Please design the seal between a flat aluminium deck and the open top of a moulded electronics box in a spraying drone.

Take the box's centreline as x = 0 and its front edge as y = 0. The rim is about 2 mm wide. It runs along the front between y 1 and 3, along both sides at x ±85, and across the back at y 64.5, measured to the middle of the wall, with 3 mm corners. Three rubber lead seals interrupt it, flush with its top. When the deck is screwed down, the gap over the rim is 2.8 mm. Two round battery contacts, 20 mm across, pass through the deck at x ±18, y 17.5, and must stay clear.

Water and spray liquid reach the outside of the box. The deck comes off for repairs, and the seal should come with it. 3,000 a year.

A 2.8 mm gap over a thin plastic rim needs something soft, or the deck's screws would bow the rim. Closed-cell foam, 4 mm thick, is squeezed by 30 % there and seals across the joints at the three rubber seals.

The shape is a flat frame, 176 x 67.5 mm outside, with a band 6 mm wide. On the sides and back the band is centred on the wall, which leaves 2 mm spare on each side for moulding and assembly error. At the front it starts at the box's edge and covers the rim between y 1 and 3. The opening leaves the battery contacts free.

It is cut from self-adhesive sheet on a steel-rule die, so it needs no mould. Stuck to the deck, it lifts away with it and leaves the box open for work.

CAD program (FreeCAD, mm):

```python
"""Rear box gasket. y is measured from the drone's middle, so the box's front edge lies at y = 234."""

import math

import FreeCAD as App
import Part
from FreeCAD import Vector

REAR_Y = 234  # edge of the rear box that faces the drone's middle
FOAM_T = 4
FOAM_W = 6
BOX_X = 85
BOX_END = 298.5
BOX_R = 3


def box_plan(grow, start=0):
    """Round the middle of a dry box's wall; start is measured from the box's edge that faces the drone's middle."""
    x, first, last, r = BOX_X + grow, REAR_Y + start, BOX_END + grow, max(BOX_R + grow, 1)
    k = r * (1 - math.sqrt(0.5))
    edges = [
        Part.LineSegment(Vector(-x, first, 0), Vector(x, first, 0)),
        Part.LineSegment(Vector(x, first, 0), Vector(x, last - r, 0)),
        Part.Arc(Vector(x, last - r, 0), Vector(x - k, last - k, 0), Vector(x - r, last, 0)),
        Part.LineSegment(Vector(x - r, last, 0), Vector(-x + r, last, 0)),
        Part.Arc(Vector(-x + r, last, 0), Vector(-x + k, last - k, 0), Vector(-x, last - r, 0)),
        Part.LineSegment(Vector(-x, last - r, 0), Vector(-x, first, 0)),
    ]
    return Part.Face(Part.Wire([e.toShape() for e in edges]))


def foam_gasket(outside, inside):
    up = Vector(0, 0, FOAM_T)
    return outside.extrude(up).cut(inside.extrude(up))


result = foam_gasket(box_plan(FOAM_W / 2), box_plan(-FOAM_W / 2, FOAM_W))
Part.show(result)
```
